- The rear outer cover of a robot's upper body, a shell of revolution that is open at both sides. Heights are from the floor, radii from the robot's axis.
- The shell's front half follows the same surface and ends at the same heights.
- Top: meets a hood whose lower edge is at 1,061.5, radius 237.
- Foot: sits in a hollowed neck whose seat passes radius 144 at height 500. Cables rise inside it. Below the front half a lidar dome reaches 110 from the axis, so drips there must fall outside that.
- Sides: meets inner panels 105 from the middle plane. Below 635 these sweep outward.
- Inside: frame tubes reach 231.5 back, 57.5 to each side, up to height 1,008. A block bonded into the cover at 830 is screwed to the frame from within, and ribs bonded across it at 728 and 948 bear on the tubes, so the cover needs no screw holes of its own.
- An emergency stop button with a 16 mm thread, made for a 3 mm panel, sits in the middle at 1,018.
- Hands lean on it, and disinfectant settles on it. 200 a year; injection moulds for pieces above 350 mm are too dear.

At about 570 mm high this cover is beyond any injection mould we can pay for, so it is vacuum formed in ABS. The surface is crowned both ways, which stiffens a thin sheet. Half of a body of revolution also lifts off its form without undercuts. The front half can use the same form, and only the trimming differs.

The wall is 3 mm, as the stop button needs. The shell swells to a radius of about 250 at mid-height, and near its top it still clears the frame's tubes.

The cover is cut off at 1,060, leaving 1.5 to the hood. Its side edges run 104.2 from the middle plane, 0.8 short of the inner panels, and follow their sweep at the foot. The mouth is cut at a radius of 115 on both halves, so that the front one drips outside the lidar. A 16.2 hole, square to the surface, takes the button.

CAD program (build123d, mm):

```python
"""Rear skin."""

import math
from functools import cache
from build123d import *

WALL = 3  # covers
PARTING = 0.8  # round a cover that comes off
NECK_TOP = 515
ROOF_Z, ROOF_FLAT_R, HOOD_Z, SKIN_Z = 1198, 50, 1060, 486
LOOP_ROWS = [(70, 478), (98, 483), (143, 500), (192, 540), (215, 575), (236, 630), (247, 700), (250, 795), (249, 910), (246, 990),
             (237, 1060), (222, 1110), (198, 1150), (169, 1175), (135, 1189), (93, 1196), (ROOF_FLAT_R, ROOF_Z)]
SIDE_Y, SCOOP_R, SCOOP_Z = 108, 125, 635
STOP_Z = 1018
STOP_HOLE = 16.2
SKIN_MOUTH_R = 115  # inside the neck; it drips clear of the lidar
UP = (Align.CENTER, Align.CENTER, Align.MIN)
CUT, KEEP = Mode.SUBTRACT, Mode.INTERSECT


def polar(r, angle):
    return r * math.cos(math.radians(angle)), r * math.sin(math.radians(angle))


def rod(d, z0, z1, spots=((0, 0),), plane=Plane.XY, mode=Mode.ADD):
    """Round bosses on the piece in hand."""
    with Locations(*[plane.location * Pos(x, y, z0) for x, y in spots]):
        Cylinder(d / 2, z1 - z0, align=UP, mode=mode)


def bore(d, z0, z1, spots=((0, 0),), plane=Plane.XY):
    rod(d, z0, z1, spots, plane, CUT)


def slab(length, width, z0, z1, spots=((0, 0),), plane=Plane.XY, mode=Mode.ADD, corner=0):
    """Rectangular pads or pockets on the piece in hand."""
    with BuildSketch(plane.offset(z0)) as outline:
        with Locations(*spots):
            RectangleRounded(length, width, corner) if corner else Rectangle(length, width)
    extrude(outline.sketch, z1 - z0, dir=plane.z_dir, mode=mode)


def beside(curve, gap, count=60):
    """Points that run gap to the left of a curve in the XY plane."""
    return [tuple(curve @ (k / count) + Vector(0, 0, 1).cross(curve % (k / count)) * gap)[:2] for k in range(count + 1)]


def through(rows, **how):
    return Edge.make_spline([Vector(*row) for row in rows], **how)


def touching(flank, angle, z):
    """The plane that touches a body of revolution there."""
    at = flank.find_intersection_points(Axis((0, z, 0), (1, 0, 0)))[0]
    up = flank.tangent_at(at)
    return Plane((*polar(at.X, angle), z), (*polar(1, angle + 90), 0), (*polar(up.Y, angle), -up.X))


def on_loop(angle, z):
    return touching(loop_curve(), angle, z)


@cache
def loop_points(deep=0):
    return beside(through(LOOP_ROWS, tangents=[Vector(1, 0.12).normalized(), Vector(-1, 0)], scale=False), deep, 48)


@cache
def loop_curve(deep=0):
    return through(loop_points(deep))


@cache
def loop_body(deep=0, z0=0, z1=ROOF_Z + 1):
    with BuildPart() as body:
        with BuildSketch(Plane.YZ):
            with BuildLine():
                side = Spline(*[(r, z) for r, z in loop_points(deep) if z0 <= z <= z1])
                Polyline(side @ 1, (0, (side @ 1).Y), (0, (side @ 0).Y), side @ 0)
            make_face()
        revolve(axis=Axis.Z)
    return body.part


@cache
def side_cut(deep=0):
    """All that lies beyond the loop's left side."""
    floor, far, top = SCOOP_Z - SCOOP_R - deep, 300, ROOF_Z + 60
    with BuildPart() as body:
        with BuildSketch(Plane.YZ):
            with BuildLine():
                scoop = CenterArc((SIDE_Y + SCOOP_R, SCOOP_Z), SCOOP_R + deep, 180, 90)
                Polyline(scoop @ 1, (far, floor), (far, top), (SIDE_Y - deep, top), scoop @ 0)
            make_face()
        extrude(amount=far, both=True)
    return body.part


@cache
def loop_shell():
    with BuildPart() as shell:
        add(loop_body())
        add(loop_body(WALL), mode=CUT)
        add(side_cut(WALL + PARTING), mode=CUT)
        add(side_cut(WALL + PARTING), rotation=(0, 0, 180), mode=CUT)
    return shell.part


@cache
def skin_half():
    with BuildPart() as skin:
        add(loop_shell())
        slab(300, 600, SKIN_Z, HOOD_Z, [(150 + PARTING / 2, 0)], mode=KEEP)
        bore(2 * SKIN_MOUTH_R, SKIN_Z, NECK_TOP)
    return skin.part


with BuildPart() as skin:
    add(skin_half())
    bore(STOP_HOLE, -2 * WALL, WALL, plane=on_loop(0, STOP_Z))

result = skin.part
```
